- Side plate of the hook block of a toy crane. Two of them hold a pulley above and a hook below.
- Datum: the pulley's axis; z is up.
- The axle is 2 mm steel and must turn freely in this part. The pulley is 20 mm in diameter, and string rises from both sides of it.
- The hook's head lies across the block between the two plates. It reaches into each with an upright tab 10 mm high, 2.5 mm thick and 2.5 mm long, centred at z = -20. A screw with a 4.4 mm head holds the tab from outside.
- Load: 0.17 N on each plate in work; 9.1 N on each if the hook is caught and the winch stalls.
- The block swings, twists and lands on the table; children handle it.
- 60,000 a year.

Each cheek is a strap from the axle to the hook, so the force is small and the shape follows the two holes. Laser-cut 2.5 mm plywood makes the tab end flush under its screw head.

The axle hole is 2.25 mm, which leaves 0.25 mm for a 2 mm pin to turn in bare wood. At stall the bearing pressure is 9.1 / (2 x 2.5) = 1.8 MPa. Above the hole 2.4 mm of wood remains, and the top edge stays 3.5 mm above the axis, well below the pulley's rim.

The slot for the hook's tab is 2.5 x 9.91 mm, 0.09 mm short so that it grips. The outline has eight sides: 21 mm across beside the pulley, slightly more than its diameter, and tapering to 9.5 mm at the foot, which ends 2 mm below the slot. Every corner is rounded by 1 mm because the block is held and dropped.

CAD program (FreeCAD, mm):

```python
"""Block cheek, drawn flat from the pulley's axis: y here is the brief's z, and the thickness runs along z."""

import FreeCAD as App
import Part
from FreeCAD import Vector

T = 2.5
TAB = 10
GRIP = 0.09  # a slot is this much shorter than its tab, and as wide as the sheet, which is sorted to within 0.05
AXLE_HOLE = 2.25
CHEEK = [(7.5, 3.5), (10.5, -3), (10.5, -13), (4.75, -27)]
HOOK_TAB_Z = -20

points = [Vector(x, y, 0) for x, y in CHEEK[::-1]] + [Vector(-x, y, 0) for x, y in CHEEK]
plate = Part.Face(Part.makePolygon(points + points[:1])).extrude(Vector(0, 0, T))
corners = [e for e in plate.Edges if abs(e.CenterOfMass.z - T / 2) < 1e-6]
plate = plate.makeFillet(1, corners)

length = TAB - GRIP
slot = Part.makeBox(T, length, T + 2, Vector(-T / 2, HOOK_TAB_Z - length / 2, -1))
axle_hole = Part.makeCylinder(AXLE_HOLE / 2, T + 2, Vector(0, 0, -1))

result = plate.cut(slot).cut(axle_hole)
Part.show(result)
```
